This is the floor of a small four-wheel robot car; the units below bolt to it. Datum: midway between the kingpins, x rearward, y to either side, in mm.

- Kingpins, M2.5 thread: (0, ±48).
- Standoffs, M3 thread: (0, ±40.5) and (9.7, ±40.5).
- Servo feet, M3 bolts: x 22.5 and 34.5, y ±24.75.
- Motor brackets, M3 bolts: x 140 and 170, y ±27 and ±49.5.
- Bumper feet, M2.5 threads: x −31.1 at y 0 and ±33; x 186 at y 0 and ±52.
- A 4.8 mm screw head must pass from below at (−18, ±29).
- Ahead of x −20, stay within y ±41, and from x 20 to 60 within ±44, where the tyres swing. The rear tyres start at y ±60.4. The middles of the front tyres are at y ±77.7.
- Load: 30 N down at each bumper.
- Keep it light; dry, dusty floors.
- 2,000 a year.

All these units bolt to one plane, so a flat sheet is enough. I laser cut it from 1.9 mm 5052 aluminium, which needs no tool at 2,000 a year, then deburr it.

The tyres draw the outline. The nose is 80 mm wide, inside the front tyres' swing, and the tail is 118 mm, 1.4 mm short of the rear tyres on each side. The kingpins lie outside the nose's width, so an ear on each side tapers from 31 to 22 mm and ends at y 55, with R4 corners.

The bumper load acts about 31 mm ahead of the kingpins: 30 × 31 = 930 N mm. Even on the 80 mm width that is only 19 MPa. The ears bear more, as the load reaches the wheels through them. With only the nose loaded, 186 mm ahead of the rear axle on a 155 mm wheelbase, the front axle takes 30 × 186 / 155 = 36 N: 18 N at each front tyre, 37 mm outside the standoffs, is 666 N mm. Less its three 3.4 mm holes, the ear is 20.5 mm wide there, which gives 54 MPa. The sheet yields at about 190 MPa, so it holds.

M3 bolts get 3.4 mm holes and the bumper screws 2.9 mm. The kingpin holes are closer, at 2.7 mm, because they set the steering axis. Two 5.5 mm holes let the link screw's head through. A few spare holes are included.

CAD program (CadQuery, mm):

```python
"""Base plate. x = 0 lies 78 mm behind the kingpins, z = 0 on the underside."""

import cadquery as cq

WHEELBASE, FRONT_X = 155, -78
REAR_X = FRONT_X + WHEELBASE
NOSE_W, TAIL_W = 80, 118
SIDES = LEFT, RIGHT = -1, 1
THICK = 1.9
M25_CLOSE = 2.7
M25_CLEAR = 2.9
M3_CLEAR = 3.4
BASE_FRONT, BASE_REAR = -113, 116
BASE_WAIST, BASE_HIP = -10, 27  # where it widens from the nose to the tail
EAR_Y, EAR_ROOT, EAR_TIP, EAR_R = 55, 31, 22, 4
BASE_SPARE = [(-70, 50, 4), (40, 53, 3), (-12.5, 0, 3), (7.5, 0, 3)]  # x, y to either side, diameter
ACCESS_HOLE, ACCESS_HOLE_D = (-96, 29), 5.5  # lets the link screw's 4.8 mm head through from below
NOSE_SCREW_YS = (-33, 0, 33)
NOSE_FOOT_SCREW_X = -109.1
TAIL_SCREW_YS = (-52, 0, 52)
TAIL_FOOT_SCREW_X = 108
KINGPIN_Y, STANDOFF_Y, STANDOFF_PITCH = 48, 40.5, 9.7
SERVO_X = -66.5
SERVO_PITCH = (49.5, 10)
SERVO_FOOT_HOLES = (11, 23)
MOTOR_FOOT_PITCH, MOTOR_FOOT_YS = 30, (27, 49.5)


def both_sides(*points):
    """Each point, and its twin across the car's middle."""
    return [(x, side * y) for x, y in points for side in (SIDES if y else (RIGHT,))]


STANDOFFS = both_sides((FRONT_X, STANDOFF_Y), (FRONT_X + STANDOFF_PITCH, STANDOFF_Y))
KINGPINS = both_sides((FRONT_X, KINGPIN_Y))
SERVO_BOLTS = both_sides(*[(SERVO_X + x, SERVO_PITCH[0] / 2) for x in SERVO_FOOT_HOLES])
MOTOR_BOLTS = both_sides(*[(REAR_X + way * MOTOR_FOOT_PITCH / 2, y) for way in (-1, 1) for y in MOTOR_FOOT_YS])
NOSE_FOOT_SCREWS = [(NOSE_FOOT_SCREW_X, y) for y in NOSE_SCREW_YS]
TAIL_FOOT_SCREWS = [(TAIL_FOOT_SCREW_X, y) for y in TAIL_SCREW_YS]

half = [(BASE_FRONT, NOSE_W / 2), (FRONT_X - EAR_ROOT / 2, NOSE_W / 2), (FRONT_X - EAR_TIP / 2, EAR_Y),
        (FRONT_X + EAR_TIP / 2, EAR_Y), (FRONT_X + EAR_ROOT / 2, NOSE_W / 2), (BASE_WAIST, NOSE_W / 2),
        (BASE_HIP, TAIL_W / 2), (BASE_REAR, TAIL_W / 2)]
plate = (
    cq.Workplane("XY")
    .polyline([(x, -y) for x, y in half] + half[::-1])
    .close()
    .extrude(THICK)
)
plate = plate.edges("|Z").filter(lambda e: abs(abs(e.Center().y) - EAR_Y) < 0.01).fillet(EAR_R)
plate = plate.edges("|Z and (<X or >X)").fillet(1)

plate = (
    plate.faces(">Z").workplane(origin=(0, 0, 0))
    .pushPoints(STANDOFFS + both_sides((FRONT_X - STANDOFF_PITCH, STANDOFF_Y)) + SERVO_BOLTS + MOTOR_BOLTS)
    .hole(M3_CLEAR)
    .pushPoints(NOSE_FOOT_SCREWS + TAIL_FOOT_SCREWS)
    .hole(M25_CLEAR)
    .pushPoints(KINGPINS)
    .hole(M25_CLOSE)
    .pushPoints(both_sides(ACCESS_HOLE))
    .hole(ACCESS_HOLE_D)
)
for x, y, d in BASE_SPARE:
    plate = plate.pushPoints(both_sides((x, y))).hole(d)

result = plate
```
